Air-bearing pads in a measuring machine are set to within microns, then locked. This part sets one pad.

1. It passes through a wall 16 mm thick, square to it, in a hole that can be tapped up to M12; the pitch is open.
2. It pushes on a hardened ball of 8 mm diameter. With the pad in place, the ball's centre is 2.5 mm short of the wall's inner face. The ball must centre itself and let the pad tilt.
3. Axial load is up to 2,100 N, always pushing outward.
4. A lock nut 6 mm high sits on the wall's outer face. The setting must be held with a spanner while the nut is tightened.
5. A sheet cover stands 20 mm beyond the outer face.
6. Needed: 2,400 a year.

Fine setting decides the thread. M12 × 1 moves 2.8 µm per degree of turn, against 4.9 µm for the standard 1.75 pitch, and the 16 mm wall gives it sixteen turns of engagement.

The tip has a 90° cone, 4 mm deep and 8 mm wide at the mouth. The ball touches it on a ring 5.7 mm across, so it centres itself and can still roll as the pad tilts. That ring takes the whole 2,100 N, so I use 42CrMo4 and induction-harden the seat.

At the other end is a hexagon 8 mm across flats and 4 mm long. With an overall length of 28 mm, the end stands about 11 mm outside the wall. The hexagon therefore clears the 6 mm nut and stays well under the cover. A spanner holds it while another tightens the nut over it.

The screw is turned and threaded from bar, the hexagon milled, and the surface blackened.

The part in CadQuery (millimetres):

```python
"""Pad screw."""

import math

import cadquery as cq

SEAT_DEPTH = 4
PAD_THREAD = 12
PAD_SCREW_L = 28
SCREW_FLATS = 8
SCREW_HEX_L = 4


def screw_blank(length, seat):
    """A fine-thread screw with a hexagon for a spanner at its end; `seat` is the outline of its hollow tip."""
    half, shoulder = PAD_THREAD / 2, length - SCREW_HEX_L
    thread = (
        cq.Workplane("XZ")
        .polyline([*seat, (half - 0.7, 0), (half, 0.7), (half, shoulder - 0.7), (half - 0.7, shoulder), (0, shoulder)])
        .close()
        .revolve(360, (0, 0), (0, 1))
    )
    hexagon = (
        cq.Workplane("XY")
        .workplane(offset=shoulder)
        .polygon(6, SCREW_FLATS / math.cos(math.pi / 6))
        .extrude(SCREW_HEX_L)
    )
    return thread.union(hexagon)


result = screw_blank(PAD_SCREW_L, [(0, SEAT_DEPTH), (SEAT_DEPTH, 0)])
```
